Job: insulate the steel cover of a power supply from the mains parts just below it.

Measured from the case's left side (x), inlet panel (y) and underside (z):
- The cover's underside is at z 37.7 and flat from x 2.35 to 84.05. Left of x 45.2 a fan's bay takes the front, up to y 27.9. A lip of the cover, from x 3.7 to 44, rises into it at 25°, from y 27.3 forward to y 22.8.
- Mains parts reach back to y 138. The tallest, a choke, tops out at z 36.5, and cooling air also needs the space.
- Two contact springs, 4 wide and centred at x 14.4 and 32.4, have thin feet that slide against the cover's underside, between y 27.8 and 43. They must stay free to move but must not drop onto live parts.
- Air at 5 to 50 °C, warmer near the choke; flame-retardant material.
- One per unit, 300,000 a year.

Only 1.2 lies between choke and cover, so the insulator has to be a film. PC V0 at 0.4 leaves 0.8 free above the choke.

It is a rectangle with a tab at the front, cut from self-adhesive film on a steel-rule die. The rectangle measures 78.4 x 121.5. The long edges lie at x 4 and 82.4, clear of the cover's bends by 1.65, so they stay flat. It starts at y 28.5, just behind the fan's bay, and runs to y 150, which is 12 beyond the last mains parts.

The film passes under the springs' feet to catch them if one breaks. It is left without adhesive there, from x 10 to 37 and y 26 to 45, so the feet can slide. The rectangle alone would start 0.7 behind the tips of the front feet, so a broken foot could slip out over the loose edge and drop onto live parts. A tab from x 8 to 39 therefore runs forward to y 23.5, creased at y 27.1 to follow the cover's lip. It is stuck to the lip ahead of y 26 and to the cover along both its sides, so the bare patch is closed all round. Outer corners have a radius of 2, which makes them less likely to peel.

CAD program (CadQuery, mm):

```python
"""Lid insulator.

x and y are the case's; z 0 is the film's lower face, at z 37.3 in the case.
"""

import cadquery as cq

W = 86.4
BAY_END = 27.9
FILM_T = 0.4
LID_FILM = ((4, W - 4), (BAY_END + 0.6, 150))  # no adhesive from x 10 to 37, y 26 to 45
TAB_X, CREASE_Y, TAB_L, LIP_ANGLE = (8, 39), 27.1, 4, 25  # crease on the lower face; length ahead of it


def film(x, y, t, r=2):
    return (
        cq.Workplane("XY", origin=(sum(x) / 2, sum(y) / 2, 0))
        .rect(x[1] - x[0], y[1] - y[0])
        .extrude(t)
        .edges("|Z")
        .fillet(r)
    )


def tab(root, t, r=2):
    """Runs forward from the film's front edge to the crease, then rises along the cover's lip."""
    middle, width, align = sum(TAB_X) / 2, TAB_X[1] - TAB_X[0], (True, False, False)
    flat = cq.Workplane("XY", origin=(middle, CREASE_Y, 0)).box(width, root + 1 - CREASE_Y, t, centered=align)
    rising = (
        cq.Workplane("XY", origin=(middle, CREASE_Y - TAB_L, 0))
        .box(width, TAB_L, t, centered=align)
        .edges("|Z and <Y")
        .fillet(r)
        .rotate((0, CREASE_Y, 0), (1, CREASE_Y, 0), -LIP_ANGLE)
    )
    return flat.union(rising)


result = film(*LID_FILM, FILM_T).union(tab(LID_FILM[1][0], FILM_T))
```
